- Carries one side of a rover's suspension on its body, and turns a crank inside the body.
- Datum: outer face of the outboard bearing; distances along the axis, outboard positive.
- Bearings: 10 mm bore, inner rings 12.9 mm across, outer faces at 0 and −22.
- Crank: 10 mm bore, from −22.2 to −29.5, with a horizontal 3 mm cross pin at −26.25.
- First rocker half: 10 mm bore, from 9 to 18, with a vertical 3 mm cross pin at 13.5.
- Second rocker half: turns on plain 10 mm bushes from 18 to 32 and must be kept from sliding off.
- Loads: 100 N vertical in the wheels' plane, at 85; 6.5 N m of torque between the two pins.
- Turns ±15°, slowly, in dusty air. Four a year.

The wheels stand far outboard, so bending decides. At the middle of the outer bearing it is 100 N × 87.5 mm = 8.75 N m, or 89 MPa in a 10 mm shaft. At the rocker's pin the vertical hole takes metal from the most loaded fibres: 7.15 N m gives about 150 MPa there. 7075 carries that with room for the rise in stress at the hole's edge, and is light.

One diameter, turned to slide into bearings and hubs, runs the whole 65 mm. Only a 12.5 mm collar interrupts it, from 0 to 9. It touches the bearing's inner ring on one side and locates the rocker on the other, without loose spacers.

A groove at 32.1 takes a standard circlip that holds the second rocker half. The two cross holes are at right angles, each in line with its hub's pin. It is turned from bar and then drilled.

The part in OpenSCAD (millimetres):

```openscad
// Body shaft. z runs outboard from the inboard end, which is at -30 from the brief's datum; y is up.

$fn = 96;

LEAD_IN = 0.3;  // chamfer where each cross hole begins
JOURNAL_PLAY = 0.01;
ROCKER_Y = 106;
PINNED_HUB = [-14, -5];
FREE_HUB = [-4, 8];
SHAFT_D = 10;
SHAFT_FROM = 53;
SHAFT_TO = 118;
SHAFT_COLLAR_D = 12.5;
CROSS_PIN_D = 3;
SHAFT_CLIP = [9.6, 1.1];  // groove for DIN 471
SHAFT_CHAMFER = 0.5;
BODY_FLANGE = [21, 1];
BLOCK_Y = 72;
BLOCK_T = 20;
CRANK_T = 6.5;
CRANK_Y = 53.5;
COLLAR_Y = [BLOCK_Y + BLOCK_T / 2 + BODY_FLANGE[1], ROCKER_Y + PINNED_HUB[0]];
CIRCLIP_Y = ROCKER_Y + FREE_HUB[1] + 1.1;
PIN_Y = [CRANK_Y + CRANK_T / 2, ROCKER_Y + (PINNED_HUB[0] + PINNED_HUB[1]) / 2];

function clip_groove(r, z, d, width) =
    [[r, z], [d / 2, z], [d / 2, z + width], [r, z + width]];

// Cutter for a cross pin's hole, with its chamfer at z = 0.
module pin_hole(d, depth) {
    r = d / 2;
    eps = 0.1;
    rotate_extrude()
        polygon([[0, 0], [r + LEAD_IN, 0], [r, LEAD_IN], [r, depth + eps], [0, depth + eps]]);
}

module turned_shaft() {
    r = (SHAFT_D - JOURNAL_PLAY) / 2;
    collar = SHAFT_COLLAR_D / 2;
    end = SHAFT_TO - SHAFT_FROM;
    c = SHAFT_CHAMFER;
    a = COLLAR_Y[0] - SHAFT_FROM;
    b = COLLAR_Y[1] - SHAFT_FROM;
    rotate_extrude()
        polygon(concat(
            [[0, 0], [r - c, 0], [r, c], [r, a], [collar, a], [collar, b], [r, b]],
            clip_groove(r, CIRCLIP_Y - SHAFT_FROM, SHAFT_CLIP[0], SHAFT_CLIP[1]),
            [[r, end - c], [r - c, end], [0, end]]
        ));
}

module body_shaft() {
    difference() {
        turned_shaft();
        translate([SHAFT_D / 2, 0, PIN_Y[0] - SHAFT_FROM])
            rotate([0, -90, 0])
                pin_hole(CROSS_PIN_D, SHAFT_D);
        translate([0, SHAFT_D / 2, PIN_Y[1] - SHAFT_FROM])
            rotate([90, 0, 0])
                pin_hole(CROSS_PIN_D, SHAFT_D);
    }
}

body_shaft();
```
